Handle for a small high-pressure needle valve, turned by finger and thumb to bleed gas slowly.

- Datum: the shoulder on the valve's stem where its drive square starts. Outward from there come a 4.4 mm square, 6.5 mm long, and then an M4 thread to 14 mm.
- Fixing parts: a wave washer, 9 mm across, whose inner face lies at 7.5 mm, and a round slotted nut, 14.8 mm across, from 8 to 23.5 mm. Nothing should stand proud of the handle.
- Inward lies a fixed 16 mm round sleeve, from 2 to 27 mm below the datum when shut; the handle moves 3 mm outward on opening. The grip should reach down over the sleeve, to keep the valve short.
- Up to 3 N·m, with wet or gloved fingers; ethanol splashes.
- Three per instrument, 360 a year.

Fine control wants a long, slim grip, so the knob is 24 mm across and 40 mm long. It reaches 16.5 mm below the datum, the last 14.5 mm over the sleeve, with a 17 mm skirt bore that leaves 0.5 mm all round, and up to 23.5 mm, flush with the nut in its 15 mm bore.

Between the two bores a 7.5 mm thick web carries a 4.5 mm square hole. It covers the whole length of the drive square, and the washer rests on the web, so the nut clamps the knob and not the end of the square.

Fifty-six ribs, 0.4 mm deep, give grip to wet fingers. They come with the ribbed aluminium section, which is sawn to length, so no knurling is needed. Turning then adds the bores and 1 mm end chamfers, and the square is broached right through the web. Black anodising protects the aluminium from wear and splashes.

The model, in FreeCAD:

```python
"""Knob. z runs outward along the stem; the brief's datum, the stem's shoulder, is at z = 36 (SQUARE_Z)."""

import math
import FreeCAD as App
import Part
from FreeCAD import Vector

EDGE = 0.5
SQUARE = 4.5
SQUARE_Z = 36
KNOB_D, KNOB_Z, KNOB_END, KNOB_CHAMFER, RIBS, RIB_DEPTH = 24, 19.5, 59.5, 1, 56, 0.4
NUT_BORE = 15
SKIRT_D = 17
KNOB_FLOOR = 43.5


def polar(r, angle, z):
    return Vector(r * math.cos(math.radians(angle)), r * math.sin(math.radians(angle)), z)


def barrel(d, z0, z1, edge=EDGE):
    """The outline of a cylinder with both edges chamfered."""
    return [(d - 2 * edge, z0), (d, z0 + edge), (d, z1 - edge), (d - 2 * edge, z1)]


def turned(outline):
    """Revolves an outline of (diameter, z) about z."""
    points = [Vector(0, 0, outline[0][1])]
    points += [Vector(d / 2, 0, z) for d, z in outline]
    points += [Vector(0, 0, outline[-1][1]), points[0]]
    section = Part.Face(Part.makePolygon(points))
    return section.revolve(Vector(0, 0, 0), Vector(0, 0, 1), 360)


def rod(d, z0, z1):
    return Part.makeCylinder(d / 2, z1 - z0, Vector(0, 0, z0))


RIB_OUTLINE = [polar(KNOB_D / 2 - RIB_DEPTH * (k % 2), 180 * k / RIBS, KNOB_Z) for k in range(2 * RIBS)]

knob = Part.Face(Part.makePolygon(RIB_OUTLINE + RIB_OUTLINE[:1])).extrude(Vector(0, 0, KNOB_END - KNOB_Z))
knob = knob.common(turned(barrel(KNOB_D + 2 * EDGE, KNOB_Z, KNOB_END, KNOB_CHAMFER + EDGE)))
knob = knob.cut(Part.makeBox(SQUARE, SQUARE, KNOB_END - KNOB_Z, Vector(-SQUARE / 2, -SQUARE / 2, KNOB_Z)))
knob = knob.cut(rod(SKIRT_D, KNOB_Z, SQUARE_Z))
knob = knob.cut(rod(NUT_BORE, KNOB_FLOOR, KNOB_END))

result = knob
Part.show(result)
```
